Design the link between a grill's plastic base and the metal stack above it. It also takes the grill's earth connection. Datum: centre of the base, z = 0 at the boss tops.

- Bosses: four, 13 mm across, at (±14, ±39.5), with 4.5 mm holes. M4 × 6 screws come from below through 1.8 mm of plastic.
- Cover: 0.5 mm steel sheet, underside at z = 41. It has 3.4 mm holes at (±6, ±26) for M3 screws driven from underneath, heads 5.6 mm across, and 8.5 mm holes at (±6, 0) and (0, −13) for grommets. These grip 1.5 mm in all, cover included.
- Earth: an M4 press-in stud with ring terminal, pointing down.

Keep |y| below 24 free for leads up to z = 11, and stay inside |y| = 48. A press on the grill's corner tilts the stack with 2.2 Nm. The space is warm and may get damp. Yearly need: 150,000.

An earth path that also carries load wants steel, and damp wants zinc on it. Galvanised DX51D, 1 mm thick, does both, and with the 0.5 mm cover it fills the grommets' 1.5 mm groove. A progressive die pierces and folds it.

The shape is a hat, 40 mm wide and 41 mm high. Its legs stand at y = ±32, outside the lead space and clear of the M3 heads at ±26. The feet turn outward to y = ±45.5, over the bosses.

The M4 screws come from below, where no nut could be held, so the feet are tapped. Plain 1 mm sheet would give only 1.4 turns of thread. Collars drawn up 1.2 mm make it 2.2 mm, or three turns.

The top repeats the cover's holes. The earth stud goes at (0, 14), between the grommets and the rear screws.

The model, in FreeCAD:

```python
"""Bracket. Carries the metal stack and takes the earth stud; the base's screws draw its tapped feet onto the bosses."""

import FreeCAD as App
import Part
from FreeCAD import Vector

FOOT_H = 5
COVER_Z = 52.5
TRAY_T = 0.5
LEG_X = 6
CUTOUT_Y = -13
GROMMET_HOLE_D = 8.5
TIE_X = 6
TIE_Y = 26
M3_CLEAR = 3.4
M4 = 4
LEGS = [(-LEG_X, 0), (LEG_X, 0)]
GROMMETS = [*LEGS, (0, CUTOUT_Y)]
TIES = [(x, y) for x in (-TIE_X, TIE_X) for y in (-TIE_Y, TIE_Y)]  # the cover's M3 screws
TRAY_HOLES = [(GROMMET_HOLE_D, GROMMETS), (M3_CLEAR, TIES)]
BOSS_X = 14
BOSS_Y = 39.5
BOSS_H = 6
BOSSES = [(x, y) for x in (-BOSS_X, BOSS_X) for y in (-BOSS_Y, BOSS_Y)]
BRACKET_W, BRACKET_T, BRACKET_R, BRACKET_Y, BRACKET_END = 40, 1, 1.5, 32, 45.5
BRACKET_CORNER = 3
BRACKET_COLLAR = 1.2
STUD_Y = 14
BRACKET_Z = FOOT_H + BOSS_H
BRACKET_H = COVER_Z - TRAY_T - BRACKET_Z


def cylinders(d, places, z, h):
    """Round bars of diameter d at the places, from z up by h."""
    return [Part.makeCylinder(d / 2, h, Vector(x, y, z)) for x, y in places]


def edges_along(shape, axis):
    """Straight edges of the shape that run parallel to the axis."""
    return [
        e for e in shape.Edges
        if isinstance(e.Curve, Part.Line) and abs(e.Curve.Direction.dot(axis)) > 0.999
    ]


t = BRACKET_T

# right half of the section: the sheet's outer and inner side
outer = [(BRACKET_END, t), (BRACKET_Y + t / 2, t), (BRACKET_Y + t / 2, BRACKET_H)]
inner = [(BRACKET_Y - t / 2, BRACKET_H - t), (BRACKET_Y - t / 2, 0), (BRACKET_END, 0)]
section = outer + [(-u, v) for u, v in outer[::-1]] + [(-u, v) for u, v in inner[::-1]] + inner

points = [Vector(-BRACKET_W / 2, u, v) for u, v in section]
profile = Part.Face(Part.makePolygon(points + points[:1]))
bracket = profile.extrude(Vector(BRACKET_W, 0, 0))

# bends: the inside radius, then the outside one
bends = [
    e for e in edges_along(bracket, Vector(1, 0, 0))
    if abs(e.CenterOfMass.y) < BOSS_Y and t / 2 < e.CenterOfMass.z < BRACKET_H - t / 2
]
bracket = bracket.makeFillet(BRACKET_R, bends)
bends = [
    e for e in edges_along(bracket, Vector(1, 0, 0))
    if abs(e.CenterOfMass.y) < BOSS_Y and not t / 2 < e.CenterOfMass.z < BRACKET_H - t / 2
]
bracket = bracket.makeFillet(BRACKET_R + t, bends)

# corners of the feet
corners = [e for e in edges_along(bracket, Vector(0, 0, 1)) if abs(e.CenterOfMass.y) > BOSS_Y]
bracket = bracket.makeFillet(BRACKET_CORNER, corners)

for d, places in [*TRAY_HOLES, (M4, [(0, STUD_Y)])]:
    bracket = bracket.cut(cylinders(d, places, BRACKET_H - t, t))

# holes with a collar drawn out of the sheet
bracket = bracket.fuse(cylinders(M4 + t, BOSSES, t, BRACKET_COLLAR))
bracket = bracket.cut(cylinders(M4, BOSSES, 0, t + BRACKET_COLLAR))

result = bracket
Part.show(result)
```
